A toy quadcopter's rear arm is a trough, 16.2 mm wide inside at the round pod, 8.8 mm at the motor, 7.6 mm at the hinge and open below, that needs a cover with a landing leg; 300,000 a year. From the rotor axis at the pod's top: the underside is 12.6 mm down, the ground 36.6 mm; an 8 mm motor lies 5.6 mm down, 9.1 to 25.1 mm inboard, on a 1.5 mm rubber pad; a 15.5 mm gear turns down to 8.6 mm, and its shaft to 10.1 mm; screw bosses are 31 and 62.5 mm inboard, and one 10.6 mm noseward of the rotor. The cover also floors a 4.8 mm square socket for a propeller guard, 5.8 to 10.6 mm down in the pod's outboard side. The 7 mm high hinge knuckle, 69.4 mm inboard and 4.8 mm down, leans 7° inboard and 6.3° noseward, turns 113.5° on a 4.6 mm cone from below, and must click at both ends over a spring's hump of 1.5 mm radius that presses up with 5 N, 4.7 mm from the axis; a landing puts 20 N on the foot, and touch must tell that this rotor turns clockwise.

Leg, floor and lower hinge seat are moulded as one ABS piece, so a landing load crosses no extra joint on its way into the arm.

The floor is 1.1 mm thick and fits between the arm's walls with 0.1 mm to spare. A collar stands inside the pod, 0.7 mm under the gear, and two ribs run back from it; they pass a sideways knock on the leg into the arm. The leg tapers from 9.4 to 7 mm in width and is hollow from above, with walls of 1.1 to 1.4 mm; only the outboard one grows thicker than that, from 1.1 mm at the foot to 2.2 mm at the top, because the core stays within the collar. It cools last there, and may sink a little on its outer face.

At the hinge a 1.9 mm disc carries the lower cone seat. Two grooves, 0.35 mm deep and 113.5° apart, take the spring's hump, so the click needs no further part.

A raised land leaves 1.1 mm for the 1.5 mm pad, which is squeezed and holds the motor up. Three screws go in from below with sunk heads. A dimple of 1.4 mm under the beam marks the clockwise rotor.

CAD program (CadQuery, mm):

```python
"""Rear right cover."""

import math
import cadquery as cq

SIDES = (1, -1)                       # left, right
FAR = 150                             # reach of cutting tools
WALL = 1.0
STOUT_WALL = 1.1
DRAFT = 1.0
PLAY = 0.1
CLEAR_D = 1.6
HEAD_BORE_D = 3.0
TUBE_D = 4.8
SEAT = 1.2
HEAD_SINK = 1.4
STUD_D = 4.6
STUD_CONE = 10.5
LEAF_T = 0.3
LEAF_R = 1.2
DETENT_DEPTH, DISC_T = 0.35, 1.9

# The left arm. Its own origin is the middle of the pod's top, with x outward and z along the rotor.
BEAM = 5.4                            # half width at the underside
POD = (74.4, 68.2, 36.6)              # place of that origin
HEADING = 39                          # from abeam, rearward
DROOP = 2                             # outward lean of the rotor axis
HINGE = (20.3, 24.5, 34.2)            # middle of the knuckle
LEAN = (8, -90)                       # the hinge's lean, and the heading that it leans to
FOLD = -113.5
NECK = 7                              # height of the knuckle
PLAN = [(-3, -BEAM), (-3, BEAM), (-27, BEAM), (-69.5, 4.8), (-69.5, -4.8), (-27, -BEAM)]   # beam and neck
RIM = ((-9.5, -12.6), (-54, -11.3))   # x, z along the underside
LEG = (1.9, 7.3)                      # x of the foot's inner and outer face
SCREWS = ((-31, 0), (-62.5, 0))       # x, y of the cover's screws behind the motor and beside the knuckle

KNUCKLE_R = 5
POD_R = 9.1
POD_H = 12.6
COVER_VENT_X, COVER_VENT_Y, COVER_VENT_D = (-12, -19, -23.8), 2.1, 1.2
COLLAR_Z, COLLAR_R, COVER_RIB = -9.3, 6.8, (-30, 2.85, 0.8)   # top and inner radius; end, inner face and last height of the ribs
LUG_Y, LUG_D, LUG_SPLIT = -10.6, 4.8, -5.2            # screw lug on the pod's front side
SOCKET_W, SOCKET_X, SOCKET_Z = 4.8, 10.4, (-10.6, -5.8)   # socket for a propeller guard
DIMPLE_D = 1.4
DIMPLE_DEPTH = 0.3
DIMPLE_X = -38
LEG_TOP, LEG_W, LEG_R = (1, 8.9), (9.4, 7), 2.2
MOTOR_D = 8
MOTOR_L = 16
MOTOR_X = -9.1
MOTOR_Z = -5.6
CUSHION, CUSHION_X, CUSHION_GAP = (7, 3, 1.5), -17, 1.1   # the rubber pad that holds the motor up in its saddles


def tan(degrees):
    return math.tan(math.radians(degrees))


def polar(r, degrees):
    return (r * math.cos(math.radians(degrees)), r * math.sin(math.radians(degrees)))


def rect(x0, x1, y0, y1):
    (x0, x1), (y0, y1) = sorted((x0, x1)), sorted((y0, y1))
    return [(x0, y0), (x1, y0), (x1, y1), (x0, y1)]


def corners(points):
    """Each point between its neighbours."""
    points = [cq.Vector(*p) for p in points]
    return list(zip([points[-1], *points], points, [*points[1:], points[0]]))


def bevelled(points, by):
    """An outline with its corners cut off."""
    cuts = [b + (q - b).normalized() * by for a, b, c in corners(points) for q in (a, c)]
    return [(p.x, p.y) for p in cuts]


def inset(points, by):
    """An anticlockwise outline with each side moved inward."""
    out = []
    for a, b, c in corners(points):
        u, v = (b - a).normalized(), (c - b).normalized()
        p = b + cq.Vector(-u.y - v.y, u.x + v.x) * (by / (1 + u.dot(v)))
        out.append((p.x, p.y))
    return out


def height_on(plane, x, y, up=0):
    """The height at x, y of a sloping plane that is raised along its normal."""
    o, n = plane.toWorldCoords((0, 0, up)), plane.zDir
    return o.z - (n.x * (x - o.x) + n.y * (y - o.y)) / n.z


def rounded(points, r, plane, up=0):
    """A rectangle with corners of radius r, seen from above, on a sloping plane."""
    arcs = []
    for a, b, c in corners(points):
        u, v = (a - b).normalized(), (c - b).normalized()
        steps = (u * r, (u + v).normalized() * (r * (math.sqrt(2) - 1)), v * r)
        arcs.append([cq.Vector(p.x, p.y, height_on(plane, p.x, p.y, up)) for p in (b + step for step in steps)])
    edges = []
    for this, following in zip(arcs, [*arcs[1:], arcs[0]]):
        edges.append(cq.Edge.makeThreePointArc(*this))
        edges.append(cq.Edge.makeLine(this[2], following[0]))
    return cq.Wire.assembleEdges(edges)


def stack(lower, z0, upper, z1):
    """The ruled solid between two outlines."""
    return (
        cq.Workplane("XY", origin=(0, 0, z0))
        .polyline(lower).close()
        .workplane(offset=z1 - z0)
        .polyline(upper).close()
        .loft(ruled=True)
    )


def tapered(points, z0, z1, angle=DRAFT):
    """An outline at z0 that narrows by its draft toward z1."""
    return stack(points, z0, inset(points, abs(z1 - z0) * tan(angle)), z1)


def rib(points, root, tip, angle=DRAFT / 2 + 0.1):
    """A rib, or the steel of a pocket, whose outline is given at its tip."""
    return tapered(points, tip, root, -angle)


def post(x, y, root, tip, d, angle=0.8 * DRAFT):
    """A boss, or the pin of a hole, whose diameter is given at its tip."""
    length = abs(root - tip)
    way = cq.Vector(0, 0, math.copysign(1, root - tip))
    return cq.Solid.makeCone(d / 2, d / 2 + length * tan(angle), length, cq.Vector(x, y, tip), way)


def across(points, half=FAR):
    """A side view run through to both sides."""
    return cq.Workplane("XZ", origin=(0, half, 0)).polyline(points).close().extrude(2 * half)


def rim_z(x):
    (x0, z0), (x1, z1) = RIM
    return z0 + (z1 - z0) * (x - x0) / (x1 - x0)


# The hinge's plane, with z along the hinge, and the floor, both in the arm's own coordinates
arm_place = cq.Location(POD, (0, 0, 1), HEADING) * cq.Location((0, 0, 0), (0, 1, 0), DROOP)
lean_x, lean_y = polar(tan(LEAN[0]), LEAN[1])
hinge_plane = cq.Plane(HINGE, (1, 0, -lean_x), (lean_x, lean_y, 1))
knuckle_plane = cq.Plane(arm_place.inverse * hinge_plane.location)
floor_plane = cq.Plane(arm_place.inverse)
knuckle = knuckle_plane.origin


def under_rim(lift=0):
    """All below the arm's underside, or below a face that lies higher by lift."""
    (x0, z0), (x1, z1) = RIM
    neck = (
        cq.Workplane(knuckle_plane)
        .workplane(offset=lift - NECK / 2)
        .rect(2 * FAR, 2 * FAR)
        .extrude(FAR)
        .intersect(cq.Workplane("XY").box(FAR, 2 * FAR, 2 * FAR).translate((x1 + 2 - FAR / 2, 0, 0)))
    )
    side = [(-FAR, -FAR), (FAR, -FAR), (FAR, z0), (x0, z0), (x1, z1), (x1 - 12, z1 + 12), (-FAR, z1 + 12)]
    return across(inset(side, -lift), 60).cut(neck)


# The drafted sides of beam, knuckle and pod, inside the arm's wall
wall, low, high = WALL + PLAY, -POD_H - 3, 8
sides = (
    tapered(inset(PLAN, wall - 3 * tan(DRAFT)), low, high)
    .union(post(knuckle.x, knuckle.y, low, high, 2 * (KNUCKLE_R - wall - (high - knuckle.z) * tan(DRAFT)), DRAFT))
    .union(post(0, 0, low, 0, 2 * (POD_R - wall - POD_H * tan(DRAFT)), DRAFT))
)

# The cover's disc that carries the grooves, and on which the knuckle's wall stands
knuckle_disc = (
    cq.Workplane(knuckle_plane)
    .workplane(offset=DISC_T - NECK / 2)
    .rect(2 * FAR, 2 * FAR)
    .extrude(-FAR)
    .intersect(cq.Workplane(obj=post(knuckle.x, knuckle.y, -15, 0, 2 * (KNUCKLE_R - 0.08), DRAFT)))
)

# A collar that stands in the pod under the gear, and two ribs back to the screw: they carry a knock on the leg.
rib_end, rib_inner, rib_last = COVER_RIB
cover_collar = (
    sides
    .intersect(across([(rib_end - 0.3, -20), (20, -20), (20, COLLAR_Z), (-POD_R, COLLAR_Z),
                       (rib_end, rim_z(rib_end) + STOUT_WALL + rib_last)]))
    .cut(post(0, 0, 0, -POD_H - 4, 2 * COLLAR_R - 0.1))
    .cut(rib(rect(rib_end - 1, -COLLAR_R - WALL, -rib_inner, rib_inner), 0, -POD_H - 4))
)

cover = sides.intersect(under_rim(STOUT_WALL)).union(knuckle_disc).union(cover_collar)

# The faces that the heads of the cover's screws bear on: behind the motor, and beside the knuckle
cover_seats = [
    (*SCREWS[0], rim_z(SCREWS[0][0]) + HEAD_SINK),
    (*SCREWS[1], height_on(knuckle_plane, *SCREWS[1], -NECK / 2) + HEAD_SINK),
]

# The motor pad's land, the motor's end stop, screw bosses, the pod's lug and the socket's sill
end = MOTOR_X - MOTOR_L
cover = (
    cover
    .union(rib(rect(CUSHION_X - CUSHION[0] / 2, CUSHION_X + CUSHION[0] / 2, -1.4, 1.4), -13, MOTOR_Z - MOTOR_D / 2 - CUSHION_GAP))
    .union(rib(rect(end - 1.35, end - 0.15, -1.2, 1.2), -13, MOTOR_Z - 2))
)
for x, y, z in cover_seats:
    cover = cover.union(post(x, y, -13, z + SEAT, TUBE_D))
cover = (
    cover
    .union(post(0, LUG_Y, -13, LUG_SPLIT, LUG_D))
    .union(rib(rect(-1.7, 1.7, LUG_Y, 1 - POD_R), -13, LUG_SPLIT - 0.05))
    .union(rib(rect(-1.6, 1.6, LUG_Y, -COLLAR_R - 0.4), -13, COLLAR_Z))
    .union(rib(rect(7.3, SOCKET_X, PLAY - SOCKET_W / 2, SOCKET_W / 2 - PLAY), -13, SOCKET_Z[0]))
    .cut(under_rim())
)

# The leg and the room in it
foot = rect(*LEG, -LEG_W[1] / 2, LEG_W[1] / 2)
leg = cq.Solid.makeLoft(
    [
        rounded(inset(foot, 0.6), LEG_R - 0.6, floor_plane),
        rounded(foot, LEG_R, floor_plane, 0.7),
        rounded(rect(*LEG_TOP, -LEG_W[0] / 2, LEG_W[0] / 2), LEG_R + 1, cq.Plane.named("XY", (0, 0, -POD_H))),
    ],
    True,
)
inner, outer = LEG[0] + WALL, COLLAR_R - 0.1
room_foot = rect(inner, min(LEG[1] - WALL, outer - 0.4), WALL - LEG_W[1] / 2, LEG_W[1] / 2 - WALL)
room_top = rect(LEG_TOP[0] + WALL, outer, 1.3 * WALL - LEG_W[0] / 2, LEG_W[0] / 2 - 1.3 * WALL)
sole = height_on(floor_plane, outer, 0)
leg_room = stack(bevelled(room_foot, 0.5), sole + 2, bevelled(room_top, 1.6), 2 - POD_H)
cover = cover.union(leg).cut(leg_room)

# The stud's hole in the knuckle
stud_r = (STUD_D + PLAY - 5 * tan(STUD_CONE)) / 2
cover = cover.cut(
    cq.Solid.makeCone(stud_r, stud_r + 3 * tan(STUD_CONE), 3,
                      knuckle_plane.toWorldCoords((0, 0, 2.5 - NECK / 2)), knuckle_plane.zDir * -1)
)

# The detent's two grooves about the hinge, with the arm open
groove_r = LEAF_R + LEAF_T
groove_centre = knuckle_plane.toWorldCoords((0, 0, DETENT_DEPTH - groove_r - NECK / 2))
for angle in (180, 180 - FOLD):
    ray = knuckle_plane.toWorldCoords(polar(1, angle)) - knuckle
    cover = cover.cut(cq.Solid.makeCylinder(groove_r, 6, groove_centre + ray, ray))

# Screw holes and the bores for their heads
cover = cover.cut(post(0, LUG_Y, -14, LUG_SPLIT - 1.6, 2.8))
for x, y, z in cover_seats:
    cover = cover.cut(post(x, y, -14, z, HEAD_BORE_D))
cover = cover.cut(
    cq.Workplane("XY", origin=(0, 0, -14))
    .pushPoints([(0, LUG_Y), *SCREWS])
    .circle(CLEAR_D / 2)
    .extrude(14)
)

# Vents
cover = cover.cut(
    cq.Workplane("XY", origin=(0, 0, -14))
    .pushPoints([(x, s * COVER_VENT_Y) for x in COVER_VENT_X for s in SIDES])
    .circle(COVER_VENT_D / 2)
    .extrude(4)
)

left = cover.cut(post(DIMPLE_X, 0, -14, rim_z(DIMPLE_X) + DIMPLE_DEPTH, DIMPLE_D, 3))
right = left.mirror("XZ")

result = right
```
